The top of a driverless truck's front cover is its control panel, with a screen that a standing person reads best at about 30° to the floor. With x from the centreline, y from the fork heel and z from the floor, the cover's rim starts at y = -334, z = 693 and rises 14° to the rear, where the panel ends at y = -172; it is 552 mm wide in front and 666 mm behind, and two posts fill x = ±293 to ±323 from y = -240 backwards. The panel takes a screen with a body of 186 × 120 mm and a bezel of 206 × 143 mm, two stop buttons within reach from either side, six more 22 mm devices, and two M5 screws at x = ±200, 26.5 mm down the slope from the rear edge, which enter lugs on the front flange of the top guard behind the panel, for 200 trucks a year. The panel's front and side edges are welded to the cover.

The rim slopes at 14° and the screen wants about 30°, so the screen needs its own plane. I leave a tongue at the front of the same 2 mm DC01 sheet and fold it down by 17°. It then lies at 31°, and no separate tray has to be made and aligned. One laser program and one bend make the panel. The fold leaves an open triangle on each side of the tongue, 23 mm wide and 41 mm high at the panel's front edge; a separate cheek of 2 mm sheet must be welded into each to shut it.

The tongue is 220 mm wide and 156 mm long, which carries the bezel all round; its window of 187 × 121 mm clears the screen's body by 0.5 mm a side.

The stop buttons sit at x = ±245 near the front edge, one for each side. The other six devices stand in a row behind them, all in 22.3 mm holes. Notches 32 mm wide pass the posts with 1 mm on each side.

The model, in FreeCAD:

```python
"""Console. The cover's top in its own plane, with the screen's tray folded down out of it.

The origin is the middle of the front edge, on the top face, at the truck's y = -334, z = 693; y runs up the slope and z stands square to the panel.
"""

import math
import FreeCAD as App
import Part
from FreeCAD import Vector

HALF = 333  # half the body's width
CORNER_X = 276
CORNER_Y = -319
CHASSIS_Y = -172
SHEET = 2  # covers
BACK_T = 15
FINGER_GAP = 3
BELT_Z = 328
SIDE_X = 278
SIDE_T = 15
SIDE_OUT = SIDE_X + SIDE_T
GUARD_Y = (CHASSIS_Y + 1, -BACK_T - FINGER_GAP)
LUG_T = 8
LUG_HOLE = 25
LEAN, CONSOLE_SLOPE, TRAY_SLOPE = 7, 14, 31
COVER_LOW, CONSOLE_FRONT = BELT_Z + 1, (-334, 693)
TRAY_V = 133
TRAY_L = 156
TRAY_X = 110
RECESS_X = 133
SCREEN_BODY = (186, 120, 30)
SCREEN_V = -80
PANEL_HOLE, STOP_BUTTON_AT, CONTROL_V, BUTTON_X, KEY_X = 22.3, (245, 32), 107, (-195, -150, 150, 195), 250
CONSOLE_SCREW_X = 200
POST_W = 30
POST_DEEP = 70
POST_Y = -205
CLEAR = {3: 3.4, 4: 4.5, 5: 5.5, 6: 6.6, 8: 9, 10: 11}  # clearance holes
SIDES = (-1, 1)
X = Vector(1, 0, 0)
Z = Vector(0, 0, 1)


def tan(angle):
    return math.tan(math.radians(angle))


def polar(r, angle):
    return r * math.cos(math.radians(angle)), r * math.sin(math.radians(angle))


def grid(across, along, centre=(0, 0)):
    """Two holes in a row, or four in a rectangle."""
    return [(centre[0] + i * across / 2, centre[1] + j * along / 2) for i in SIDES for j in (SIDES if along else (0,))]


def both_sides(points):
    """The right half of an outline, followed by its mirror image."""
    return [*points, *((-p[0], *p[1:]) for p in reversed(points))]


def corner(before, at, after, radius):
    """Start, middle and end of the arc that rounds a corner."""
    a, b = (before - at).normalize(), (after - at).normalize()
    half = a.getAngle(b) / 2
    return at + a * (radius / math.tan(half)), at + (a + b).normalize() * (radius / math.sin(half) - radius), at + b * (radius / math.tan(half))


def joined(arcs):
    """The face inside a round of points and three-point arcs, with lines between them."""
    edges = []
    for this, following in zip(arcs, [*arcs[1:], arcs[0]]):
        if len(this) == 3:
            edges.append(Part.Arc(*this).toShape())
        if (following[0] - this[-1]).Length > 1e-6:
            edges.append(Part.LineSegment(this[-1], following[0]).toShape())
    return Part.Face(Part.Wire(edges))


def outline(points):
    """A polygon; a third number rounds that corner."""
    at = [Vector(p[0], p[1], 0) for p in points]
    return joined([corner(at[k - 1], at[k], at[(k + 1) % len(at)], p[2]) if len(p) > 2 else (at[k],) for k, p in enumerate(points)])


def bent(path, t, radius):
    """The section of a bent sheet that lies to the left of a path; radius is the inside one, or a point's third number."""
    at = [Vector(p[0], p[1], 0) for p in path]
    normals = [Z.cross(b - a).normalize() for a, b in zip(at, at[1:])]
    near, far = [], []
    for p, given, a, b in zip(at, path, [normals[0], *normals], [*normals, normals[-1]]):
        q, turn, r = p + (a + b) * (t / (1 + a.dot(b))), a.cross(b).z, (*given, radius)[2]
        near.append((p.x, p.y, r + t * (turn > 0)) if abs(turn) > 1e-6 else (p.x, p.y))
        far.append((q.x, q.y, r + t * (turn < 0)) if abs(turn) > 1e-6 else (q.x, q.y))
    return outline(near + far[::-1])


def holes(points, d):
    """Drills for holes through the top sheet."""
    return [Part.makeCylinder(d / 2, SHEET, Vector(x, y, -SHEET)) for x, y in points]


def console_v(y):
    """How far up the console a place lies."""
    return (y - CONSOLE_FRONT[0]) / math.cos(math.radians(CONSOLE_SLOPE))


def console_z(y):
    return CONSOLE_FRONT[1] + (y - CONSOLE_FRONT[0]) * tan(CONSOLE_SLOPE)


def leaning(z):
    """How far the front cover has leant back at this height."""
    return (z - COVER_LOW) * tan(LEAN)


STOP_BUTTONS = grid(2 * STOP_BUTTON_AT[0], 0, (0, STOP_BUTTON_AT[1]))
CONSOLE_SCREWS = grid(2 * CONSOLE_SCREW_X, 0, (0, console_v(GUARD_Y[0]) - (SHEET + LUG_T) * tan(CONSOLE_SLOPE) - LUG_HOLE))  # into two lugs on the top guard's front flange

corner_v = console_v(CORNER_Y + leaning(console_z(CORNER_Y + leaning(CONSOLE_FRONT[1])))) - 0.5
rear, post, hinge, fold = console_v(CHASSIS_Y), console_v(POST_Y - POST_DEEP / 2) - 2, TRAY_V + 4, TRAY_SLOPE - CONSOLE_SLOPE
right = [(TRAY_X + 2, hinge), (RECESS_X, 0), (CORNER_X, 0, 4), (HALF, corner_v, 4), (HALF, rear), (SIDE_OUT + POST_W + 1, rear), (SIDE_OUT + POST_W + 1, post, 2), (SIDE_OUT - 1, post, 2), (SIDE_OUT - 1, rear)]

top = outline(both_sides(right)).extrude(Z * SHEET)
top.translate(Vector(0, 0, -SHEET))

# the tray's section is drawn with y and z as its axes, and runs along x
tray = bent([(hinge, 0), (TRAY_V, 0), (TRAY_V - polar(TRAY_L, fold)[0], -polar(TRAY_L, fold)[1])], SHEET, SHEET).extrude(Z * (2 * TRAY_X))
tray.Placement = App.Placement(Vector(-TRAY_X, 0, 0), App.Rotation(Vector(1, 1, 1), 120))

# the screen's opening, square to the tray
w, h = SCREEN_BODY[0] + 1, SCREEN_BODY[1] + 1
opening = outline(both_sides([(w / 2, SCREEN_V - h / 2, 3), (w / 2, SCREEN_V + h / 2, 3)])).extrude(Z * SHEET)
opening.Placement = App.Placement(Vector(0, TRAY_V, 0), App.Rotation(X, fold)) * App.Placement(Vector(0, 0, -SHEET), App.Rotation())

part = top.fuse(tray).removeSplitter()
part = part.cut([
    opening,
    *holes(STOP_BUTTONS + [(x, CONTROL_V) for x in (-KEY_X, *BUTTON_X, KEY_X)], PANEL_HOLE),
    *holes(CONSOLE_SCREWS, CLEAR[5]),
])

result = part.removeSplitter()
Part.show(result)
```
